Each pool hose section needs a plug end that pushes into the next section. Heights run from the plug's tip.

The plug follows the 38 mm pool standard: 38 mm at its root, 37 mm at the tip, 26 long. The socket it enters has a springy lip of 37 mm, which ends up 1.7 to 2.3 from the root and should catch there, yet let go with a twist. Behind the root comes the hose, a blown LDPE tube. Its plain end is 41 mm across with a 0.9 mm wall, begins at 29.5 and must be joined for good and airtight over 8.5 mm. From 38 on, the hose itself is 46 mm across, and the outside should run on flush.

Owners haul with 150 N; suction reaches 0.8 bar; the water is up to 32 °C and chlorinated. There are ten in a kit, so 300,000 a year.

The hose is LDPE, so the cuff is too: the two can then be spin welded, which is airtight and quick enough for 300,000 a year. Injection moulding holds the taper that the push fit lives on.

At the root a groove 0.6 mm deep and 2.5 mm wide takes the lip. It ends in a ramp 1.2 mm long instead of a square step, so the joint holds a straight pull but still comes off with a twist. The tip is chamfered over 1.5 mm.

The bore is about 32 mm, which leaves 2.4 mm under the groove. That section has 263 mm², so 150 N gives 0.6 MPa.

A collar of 46 mm stops the socket and runs flush into the hose. Inside it is a seat for the hose's end, tapered from 41 to 40.7 mm so that it tightens as it is spun in. It gives about 1,000 mm² of weld. One core forms the bore, another the seat.

The part in build123d (millimetres):

```python
"""Male cuff."""

import math
from build123d import *

CUFF_R = 19
CUFF_TIP_R = 18.5
CUFF_LENGTH = 26
LATCH_DEEP, LATCH_WIDE, LATCH_RAMP = 0.6, 2.5, 1.2  # on and, with a twist, off with about 100 N; it holds a straight 150 N in warm water
HOSE_COLLAR_R = 23
HOSE_COLLAR = 21
HOSE_WALL, HOSE_END_R, HOSE_LAP, HOSE_STOP, CUFF_BORE_R = 0.9, 20.5, 8.5, 9, 16.2  # its ends are spin welded into the cuffs, up to a stop that ends the collar
RIBS_FROM = CUFF_LENGTH + HOSE_COLLAR
CUFF_TO = RIBS_FROM - HOSE_STOP


def cuff_r(depth):
    """The standard taper, at a depth from the spigot's root or the socket's mouth."""
    return CUFF_R + (CUFF_TIP_R - CUFF_R) * depth / CUFF_LENGTH


def spigot_side(root, tip):
    """A male cuff from its root to its tip, with the groove for the socket's lip."""
    way, long, ramp = math.copysign(1, tip - root), abs(tip - root), LATCH_WIDE + LATCH_RAMP
    side = [(CUFF_R - LATCH_DEEP, 0), (CUFF_R - LATCH_DEEP, LATCH_WIDE), (cuff_r(ramp), ramp), (cuff_r(long - 1.5), long - 1.5), (cuff_r(long) - 0.6, long)]
    return [(r, root + way * depth) for r, depth in side]


def collar_side():
    """Over the collar and back through the seat of the hose's end."""
    seat = CUFF_TO - HOSE_LAP
    return [(HOSE_COLLAR_R - 0.8, CUFF_LENGTH + 0.25), (HOSE_COLLAR_R, CUFF_LENGTH + 1), (HOSE_COLLAR_R, CUFF_TO), (HOSE_END_R + 0.5, CUFF_TO),
            (HOSE_END_R - 0.01, CUFF_TO - 0.6), (HOSE_END_R - 0.15, seat), (HOSE_END_R - HOSE_WALL, seat)]


with BuildPart() as cuff:
    with BuildSketch(Plane.XZ):
        Polygon(*spigot_side(CUFF_LENGTH, 0)[::-1], *collar_side(), (CUFF_BORE_R - 0.25, CUFF_LENGTH + 1), (CUFF_BORE_R, 0), align=None)
    revolve(axis=Axis.Z)

result = cuff.part
```
